- Carries four cross arms with suction cups, and is also their vacuum tank: at least 12 litres, down to -85 kPa.
- Datum: the beam's middle.
- Two fixed sleeves hold it, 92 mm square inside and 60 mm long, centred 120 mm to each side. Loosened, the beam shifts 40 mm each way to balance the load; something on it must end that shift.
- The arms slide on it in like sleeves, the outer ones out to 1061 mm, the inner ones to 626 mm.
- Load: each arm pulls down with up to 0.9 kN.
- Three G1/4 hose fittings, 17 mm across flats, sit on the operator's side between the fixed sleeves.
- Welded caps, 12 mm thick, close the ends.
- 200 a year, indoors.

Square tube serves as slide, beam and tank at once. An outside of 90 mm leaves 1 mm of play all round in the sleeves. With a 4 mm wall and 2180 mm of length, it holds 14.6 litres and supports the outer arms to the end of their range.

With all arms run out and the beam shifted 40 mm, the moment at a fixed sleeve is 0.9 x (981 + 546) = 1370 N m. That gives about 39 MPa at the weakest section, low for S355, and the outer arms dip by less than 2 mm.

The tube is sawn, drilled and tapped. The G1/4 ports lie at the middle and 30 mm to each side, at half height, where bending stress is least. Two M6 threads underneath, 45 mm from the middle, take stop screws: a 10 mm head meets the sleeve after exactly 40 mm, while the fittings are still 10 mm clear. Thread lock seals these screws.

The model, in OpenSCAD:

```openscad
// Main beam. Closed at both ends, it is the vacuum reservoir.

$fn = 96;

G14 = 13.157;
BEAM = 90;
BEAM_WALL = 4;
BEAM_R = 8;
BEAM_L = 2180;
BEAM_PORT_U = [-30, 0, 30]; // ejector, alarm valve, grip valve
TRIM_STOP_U = 45; // two screws under the beam end its trim before a fitting meets a sleeve
eps = 1;

module rounded_rectangle(width, height, radius) {
    offset(r = radius)
        square([width - 2 * radius, height - 2 * radius], center = true);
}

module box_section(width, height, wall, radius) {
    difference() {
        rounded_rectangle(width, height, radius);
        rounded_rectangle(width - 2 * wall, height - 2 * wall, radius - wall);
    }
}

// A cutter through one wall, from outside the beam inwards along -z.
module wall_hole(d) {
    translate([0, 0, -BEAM_WALL - eps])
        cylinder(d = d, h = BEAM_WALL + 2 * eps);
}

difference() {
    rotate([90, 0, 90])
        linear_extrude(height = BEAM_L, center = true)
            box_section(BEAM, BEAM, BEAM_WALL, BEAM_R);

    for (u = BEAM_PORT_U)
        translate([u, BEAM / 2, 0])
            rotate([-90, 0, 0])
                wall_hole(G14);

    for (s = [-1, 1])
        translate([s * TRIM_STOP_U, 0, -BEAM / 2])
            rotate([180, 0, 0])
                wall_hole(6);
}
```
